A small toy quadcopter holds its height by air pressure, and its own rotors blow gusts through the body. Design the piece that calms the air at the pressure sensor without sealing it off.

Datum is the sensor's centre on the circuit board's top face. Straight above it, 4.5 mm over the board, the cover ends in a ring 6.0 mm across with a 0.95 mm wall. The piece is fitted to the cover first and meets the board when the cover closes. No adhesive may come near the sensor's vent. A switch stands with its edge 5.7 mm ahead of the sensor. 200,000 a year.

Pressure has to get through while gusts do not, so the piece is open-celled foam. Air seeps through its pores, but slowly.

It is a plain block, 7 x 7 x 6 mm with 1 mm corners, die cut from self-adhesive sheet. The gap is 4.5 mm, so closing the cover squeezes it by 1.5 mm, a quarter of its height. That is enough for the foam to settle round the sensor and lie on the board all about it, even if the gap varies a little.

The adhesive is on the top face only and sticks to the cover's ring. The face toward the sensor is bare. At 7 mm square the foam covers the whole 6 mm ring, and its front edge still stays 2.2 mm from the switch.

The model, in FreeCAD:

```python
"""Barometer foam."""

import FreeCAD as App
import Part
from FreeCAD import Vector

FOAM_SIZE = (7, 7, 6)
FOAM_CORNER = 1

foam = Part.makeBox(*FOAM_SIZE, Vector(-FOAM_SIZE[0] / 2, -FOAM_SIZE[1] / 2, 0))
corners = [e for e in foam.Edges if abs(e.CenterOfMass.z - FOAM_SIZE[2] / 2) < 1e-6]
foam = foam.makeFillet(FOAM_CORNER, corners)

result = foam
Part.show(result)
```
